The condenser of a small refrigerating machine gives its heat to room air through this part.

- Heat: about 1.3 kW, in a room of up to 30 °C.
- Tubes: sixteen straight runs of copper, 8.0 mm outside once they have been expanded in place. They lie level, in two columns 28 mm apart along the air's path and eight rows 28 mm apart.
- The air comes through an opening 232 mm wide and 222 high, which the part must cover. Ducting above and below leaves 226 mm of height.
- Depth along the air's path: at most 80 mm.
- A flat end plate closes each end.
- A 16 W fan draws the air, so resistance must be low. A coarse mesh filter stands in front, and some dust gets past it.
- Yearly need: 3,000.

What counts here is surface for little air resistance. I press fins from 0.15 mm 3003-H14 aluminium strip, soft enough to draw a collar round each tube hole.

Each fin is 56 × 224 mm, one tube pitch of metal round every tube. Seventy-nine of them make a pack 234 mm long, so it covers the opening both ways. The surface is 79 × 2 × 0.0117 m² = 1.85 m², and 1.3 kW over that is 700 W/m². At some 40 W/m²K the metal runs about 18 K above the air, an estimate to be tested.

The collars butt against the next fin and so set the 3 mm pitch without spacers. A closer pitch would add surface but would clog sooner with the dust that passes the mesh. The collars' bore is 7.91 mm, so the expanded tube grips every fin, and heat crosses through tight metal contact.

The part in CadQuery (millimetres):

```python
"""Fin pack, drawn standing on end: the tubes run along Z, the air along X, and the pack's height lies along Y."""

import cadquery as cq

TUBE_PITCH = 28
TUBE_LEVELS = 8
TUBE_D = 8
FIN, FIN_PITCH, FINS, COLLAR_BORE = 0.15, 3, 79, TUBE_D - 0.09
TUBES = [(s * TUBE_PITCH / 2, (k - (TUBE_LEVELS - 1) / 2) * TUBE_PITCH) for k in range(TUBE_LEVELS) for s in (-1, 1)]

collars = (
    cq.Workplane("XY")
    .pushPoints(TUBES)
    .circle(COLLAR_BORE / 2 + FIN)
    .extrude((FINS - 1) * FIN_PITCH + FIN)
)

result = (
    cq.Workplane("XY")
    .pushPoints([(0, 0, k * FIN_PITCH) for k in range(FINS)])
    .box(2 * TUBE_PITCH, TUBE_LEVELS * TUBE_PITCH, FIN, centered=(True, True, False))
    .union(collars)
    .pushPoints(TUBES)
    .circle(COLLAR_BORE / 2)
    .cutBlind(FINS * FIN_PITCH)
)
```
